- Carries 200 A from two fixed brushes to a turning water union, at up to 2 rpm.
- Datum: the front face, against an insulating sleeve's shoulder.
- Sleeve: 41.94 mm outside, entering 30 mm; it carries this piece and is bonded to it.
- Brushes: 25 mm round, centred 14 and 42 mm from the datum, pressed radially with 20 N each.
- Union flange: 47.97 mm across and 7 mm thick, its far face 56 mm from the datum. Six M3 screws on a 40 mm circle reach 6.2 mm beyond it.
- Hose fittings in front of the flange need a clear radius of 13 mm.
- Everything turns inside a 61 mm bore.
- If the union seizes, 15 N m passes through.
- Dry, with brush dust; 12 a year.

Copper keeps both the brush track and the joint to the union cool. The piece is round throughout, so it is turned from bar.

The outside is 56 mm, which leaves 2.5 mm all round in the 61 mm bore and a 7 mm wall over the sleeve. That wall has 1,077 mm² of section, so 200 A is only 0.19 A/mm². The length is also 56 mm: the brushes cover 1.5 to 54.5 mm and stay off the edges.

Inside there are three steps. A 42 mm bore, 30.5 mm deep, takes the sleeve with a thin glue gap and 0.5 mm to spare at its end. A 30 mm bore clears the hose fittings. A 48 mm recess, 7 mm deep, centres the union flange.

The web between them is 18.5 mm thick, ample for M3 threads 8 mm deep. At 15 N m each screw sees 15,000 / 20 / 6 = 125 N.

CAD program (CadQuery, mm):

```python
"""Current drum."""

import cadquery as cq

LEAD_IN = 0.5
TAIL_X = (147, 186)
DRUM_D = 56
DRUM_BORE = 42
DRUM_X = (174, 230)
SLEEVE_LIP = 18
ROTOR_FLANGE = 48
ROTOR_FLANGE_T = 7
ROTOR_PCD = 40
ROTOR_X = DRUM_X[1] - ROTOR_FLANGE_T


def tapped(thread, pitch, depth):
    """A blind tapped hole that enters at the origin and runs along -Z."""
    drill = thread - pitch
    bottom = depth + 2 * pitch
    return (
        cq.Workplane("XZ")
        .polyline([
            (0, 0),
            (thread / 2, 0),
            (thread / 2, -depth),
            (drill / 2, -depth),
            (drill / 2, -bottom),
            (0, -bottom - 0.3 * drill),
        ])
        .close()
        .revolve(360, (0, 0), (0, 1))
    )


length, step, seat = DRUM_X[1] - DRUM_X[0], TAIL_X[1] + SLEEVE_LIP - DRUM_X[0] + 0.5, ROTOR_X - DRUM_X[0]

drum = (
    cq.Workplane("XZ")
    .polyline([
        (DRUM_BORE / 2, 0),
        (DRUM_D / 2, 0),
        (DRUM_D / 2, length),
        (ROTOR_FLANGE / 2, length),
        (ROTOR_FLANGE / 2, seat),
        (30 / 2, seat),
        (30 / 2, step),
        (DRUM_BORE / 2, step),
    ])
    .close()
    .revolve(360, (0, 0), (0, 1))
    .faces("<Z or >Z")
    .edges()
    .chamfer(LEAD_IN)
)

screw_hole = tapped(3, 0.5, 8).val()
screw_holes = (
    cq.Workplane("XY", origin=(0, 0, seat))
    .polarArray(ROTOR_PCD / 2, 30, 360, 6)
    .eachpoint(lambda loc: screw_hole.moved(loc))
)

result = drum.cut(screw_holes)
```
